Design the landing skid of a 65 g toy quadcopter. One piece must serve both sides, turned half round. Datum: floor under the aircraft's centre, x outward, z up, mm.
- It stands on the floor at z 0 and carries the flat belly at z 16.
- Belly holes for location: 2.3 dia, at x 15.6, y ±18, through a 1 mm wall whose underside is at about z 17; free above it to z 20.
- 1.4 screws pass upward at x 13.2, y ±9. They also hold a cell tray, whose ears press up at z 15.1; the skid fills the gap between ears and belly.
- The ears reach x 15.65 between y ±6.5 and ±11.5, from z 13 up. The tray itself reaches x 12.6, up to z 12.
- The aircraft may fall 1.5 m and land on one skid, about 1 J.
- 200,000 a year.

Landing on one skid calls for a piece that bends and springs back, so it is a curved bow moulded in PP. The bow is 1.5 mm thick at the foot and about 1.6 mm halfway up. A window leaves a runner about 48 mm long and two legs. Gussets stiffen the heads of the legs, outside the space of the tray's ears.

A 0.9 mm flange fills the gap between belly and ears, so the tray's screws clamp the skid as well. Two 2.0 mm pegs enter the belly holes and fix its position.

The mould opens sideways, along x. A closed vertical screw hole would need a slide, so the flange has slots of 1.7 mm that are open toward the centre line. The parting runs through the pegs. The shape is symmetrical front to back, so one mould makes both sides. The 1 J fall is to be tested.

The model, in build123d:

```python
"""Skid."""

from build123d import *

BELLY_Z = 16.0
CRADLE_TOP = 15.1
SKID_OUTER = [(20.7, 0.0), (19.6, 9.6), (16.8, BELLY_Z)]  # x, z
SKID_INNER = [(19.2, 0.0), (17.8, 9.6), (15.9, 13.4)]
SKID_SIDE = [(22.0, 0.0), (24.5, 3.0), (21.0, BELLY_Z)]  # y, z
SKID_WINDOW = [(19.8, 2.4), (16.0, 13.4)]
SKID_KNEE = [(18.2, 9.6), (14.6, 13.1), (11.5, 14.3)]  # x, z of the gusset under each leg's head
SKID_KNEE_Y = 14.0
SKID_FLANGE_X, PEG_D, PEG_X, PEG_Y, PEG_TOP = 11.0, 2.0, 15.6, 18.0, 18.8
CLEAR_D = 1.7
BODY_SCREW_X, BODY_SCREW_Y = 13.2, 9.0


def face(points, plane=Plane.XY):
    return Face(Wire.make_polygon([plane.from_local_coords(p) for p in points]))


def turned(profile):
    """A solid of revolution about z from (radius, z) corners."""
    with BuildPart() as part:
        revolve(face(profile, Plane.XZ), axis=Axis.Z)
    return part.solid()


(window_foot, low), (window_head, high) = SKID_WINDOW
with BuildPart() as skid:
    with BuildSketch(Plane.XZ):
        with BuildLine():
            ThreePointArc(*SKID_OUTER)
            ThreePointArc(*SKID_INNER)
            Line(SKID_OUTER[0], SKID_INNER[0])
            Polyline(SKID_INNER[2], (SKID_INNER[2][0], CRADLE_TOP), (SKID_FLANGE_X, CRADLE_TOP + 0.05), (SKID_FLANGE_X, BELLY_Z - 0.05), (PEG_X, BELLY_Z), SKID_OUTER[2])
        make_face()
    extrude(amount=30, both=True)
    with BuildSketch(Plane.XZ.offset(SKID_KNEE_Y), Plane.XZ.offset(-SKID_KNEE_Y - 10)):
        Polygon(*SKID_KNEE, (SKID_KNEE[-1][0], BELLY_Z - 0.5), (SKID_INNER[2][0] + 0.5, BELLY_Z - 0.5), align=None)
    extrude(amount=10)
    with BuildSketch(Plane.YZ) as side:
        Polygon(*SKID_SIDE, *[(-y, z) for y, z in reversed(SKID_SIDE)], align=None)
        fillet(side.vertices().filter_by(lambda v: v.Y < 5), 2.5)
        with BuildSketch(mode=Mode.SUBTRACT) as window:
            Polygon((window_foot, low), (window_head, high), (-window_head, high), (-window_foot, low), align=None)
            fillet(window.vertices(), 1.5)
    extrude(amount=30, mode=Mode.INTERSECT)
    with BuildSketch(Plane.XY.offset(CRADLE_TOP - 1)):  # open slots for the screws
        with Locations([(BODY_SCREW_X - 2, y) for y in (-BODY_SCREW_Y, BODY_SCREW_Y)]):
            SlotCenterToCenter(4, CLEAR_D)
    extrude(amount=3, mode=Mode.SUBTRACT)
    with Locations([(PEG_X, y, 0) for y in (-PEG_Y, PEG_Y)]):
        add(turned([(0, BELLY_Z - 0.5), (PEG_D / 2, BELLY_Z - 0.5), (PEG_D / 2, PEG_TOP - 0.3), (PEG_D / 2 - 0.3, PEG_TOP), (0, PEG_TOP)]))

result = skid.part
```
